When a servo is driven past its travel, this pin has to stop the output gear at full torque, 0.47 N m, in either direction.

Datum: the gear's top face, with radii from the gear's axis, in mm.
- The pin is pressed from above into a hole 1.5 across and 1.85 deep, at radius 4.55.
- Two plastic stop faces in the cover begin 0.25 above the gear and lie outside radius 5.1. At each end of travel the face is parallel to the radius through the pin and 1.0 away from it. It should be met flat, not on a line.
- A collar of radius 3.2 on the shaft spans heights 2.5 to 3.5, with the bearing above it. The case wall is at radius 6.6.

The pin must not turn in its hole. 30,000 a year.

A round pin at radius 4.55 would touch the plastic on a line, if it reached it at all. So the head is oblong: 2.0 mm wide to suit the faces, and 2.85 mm long, reaching radius 6.1. It lands on about 2 mm² at a mean radius of 5.55 mm: 0.47 N m / 5.55 mm = 85 N, or 42 MPa on the plastic.

The head is 2.2 mm high and stays under the collar. During pressing, its flat heel slides past the collar with 0.05 mm to spare. That alone would let the head stand up to 8.5° askew (cos θ = 4.50/4.55) and meet the plastic on an edge. So the punch needs a slot that fits closely over the head's 2.0 mm width and points at the gear's axis. A knurl, 1.59 mm across, bites into the hole and holds that angle.

The shank bends under 85 N x 1.2 mm = 102 N mm, about 310 MPa on 1.5 mm. The force also acts 1.0 mm outside the pin's axis and twists the shank with 85 N mm, or 128 MPa in shear. Together that is √(310² + 3 x 128²) = 380 MPa, so it is steel, hardened and tempered after heading to a yield of 640 MPa, as for class 8.8 screws. Cold heading 23MnB4 wire forms shank and oblong head in two blows, with no cutting.

The part in CadQuery (millimetres):

```python
"""Stop pin. Origin: on the pin's own axis, at the gear's top face; +X points away from the gear's axis, which lies at x = -4.55."""

import cadquery as cq

FIT = 0.05
BITE = 0.09
COLLAR_D = 6.4
STOP_R = 4.55
STOP_HOLE_D = 1.5
STOP_SHANK_L, STOP_HEAD_D, STOP_HEAD_W, STOP_HEAD_H = 1.7, 3.7, 2.0, 2.2  # the oblong head's flanks meet the stops outside the upper bearing
STOP_TOE, STOP_HEEL = 1.55, STOP_R - COLLAR_D / 2 - FIT  # its heel passes close by the collar; the punch clocks the pin
STOP_SHANK_D = STOP_HOLE_D + BITE  # over its knurl, drawn plain
STOP_PIN_PROFILE = [(0, -STOP_SHANK_L), (STOP_SHANK_D / 2 - 0.15, -STOP_SHANK_L), (STOP_SHANK_D / 2, -STOP_SHANK_L + 0.25), (STOP_SHANK_D / 2, 0),
                    (STOP_HEAD_D / 2, 0), (STOP_HEAD_D / 2, STOP_HEAD_H - 0.2), (STOP_HEAD_D / 2 - 0.2, STOP_HEAD_H), (0, STOP_HEAD_H)]
STOP_FLATS = [(x, side * STOP_HEAD_W / 2) for x, side in ((-STOP_HEEL, 1), (-STOP_HEEL, -1), (STOP_TOE, -1), (STOP_TOE, 1))]

flats = cq.Workplane("XY").polyline(STOP_FLATS).close().extrude(STOP_HEAD_H, both=True)
pin = (
    cq.Workplane("XZ")
    .polyline(STOP_PIN_PROFILE)
    .close()
    .revolve(360, (0, 0, 0), (0, 1, 0))
    .intersect(flats)
)

result = pin
```
